Battery modules in a 700 V aircraft pack are joined in series by short links, and this is the link between two neighbouring terminals. The terminals are M8 threads, 50 mm apart and level with each other, in flat faces. Each link carries 145 A in the hover and 240 A at the peak. Above the terminal faces there are 21 mm to a metal lid, which screw heads 8 mm high also have to share. The pack is closed and dry but vibrates. With 16 links in an aircraft, the yearly need is 480.

The link is a flat bar of 1050-H14, nearly pure aluminium, which conducts well for its mass. It is laser-cut and needs no bend, since both terminals are level.

It is 36 mm wide and 3.04 mm thick. At the bolt holes (36 − 9) × 3.04 = 82 mm² remain, so the peak of 240 A means 2.9 A/mm². Over 50 mm the loss is under 1 W.

The length is 76 mm, which leaves 13 mm beyond each hole's centre, room for a washer 24 mm wide. The joint needs one: a bare M8 head bears on only 69 mm² round the 9 mm hole, and the usual 17 kN of an 8.8 screw makes that about 250 MPa, where 1050-H14 yields near 100 MPa. The bar would creep, and the joint would work loose and run hot. So each head gets a hardened steel washer of 24 × 2 mm and is tightened to 15 N·m, about 9 kN, which the washer spreads to under 60 MPa. The contact faces are brushed bright and greased just before, because aluminium's oxide insulates. The 9 mm holes take up small differences in how the modules sit.

With the washers and screw heads on top, the stack stands 13 mm high and leaves nearly 8 mm to the lid. The 5 mm corners leave no sharp points near it.

CAD program (build123d, mm):

```python
"""Busbar."""

import math
from build123d import *

WINDOW_R = 70
PLATE_T = 3.04
CLEARANCE = {3: 3.4, 4: 4.5, 5: 5.5, 6: 6.6, 8: 9, 10: 11, 12: 13, 16: 17, 20: 21}  # ISO 273 holes
BUSBAR_W = 36
BUSBAR_PITCH = 50
UP = Vector(0, 0, 1)


def rounded(corners, radius):
    with BuildSketch(mode=Mode.PRIVATE) as outline:
        add(Face(Wire.make_polygon(corners)))
        fillet(outline.vertices(), radius)
    return outline.sketch.face()


def window(x0, x1, z0, z1, margin=0, radius=WINDOW_R):
    return rounded([(x0 - margin, z0 - margin), (x1 + margin, z0 - margin), (x1 + margin, z1 + margin), (x0 - margin, z1 + margin)], radius)


def disc(x, y, d):
    return Face(Wire.make_circle(d / 2, Plane((x, y, 0)).rotated((0, 0, 37))))


def ring_of(count, circle, start=0):
    return [(circle / 2 * math.cos(a), circle / 2 * math.sin(a)) for k in range(count) for a in [math.radians(start + k * 360 / count)]]


def slot(x, y, wide, high, radius=10):
    return window(x - wide / 2, x + wide / 2, y - high / 2, y + high / 2, 0, radius)


def bolt_holes(size, points):
    return [disc(x, y, CLEARANCE[size]) for x, y, *_ in points]


def pierced(outline, holes=()):
    with BuildSketch(mode=Mode.PRIVATE) as blank:
        add(outline)
        if holes:
            add(holes, mode=Mode.SUBTRACT)
    return blank.sketch.face()


def plate(thick, outline, holes=()):
    """Flat, with z = 0 in the middle of its thickness."""
    with BuildPart() as piece:
        extrude(Pos(0, 0, -thick / 2) * pierced(outline, holes), thick, UP)
    return piece.part


pitch = BUSBAR_PITCH

# The ends leave room for a hardened washer of 24 x 2 under each screw's head
result = plate(PLATE_T, slot(0, 0, pitch + 26, BUSBAR_W, 5), bolt_holes(8, ring_of(2, pitch)))
```
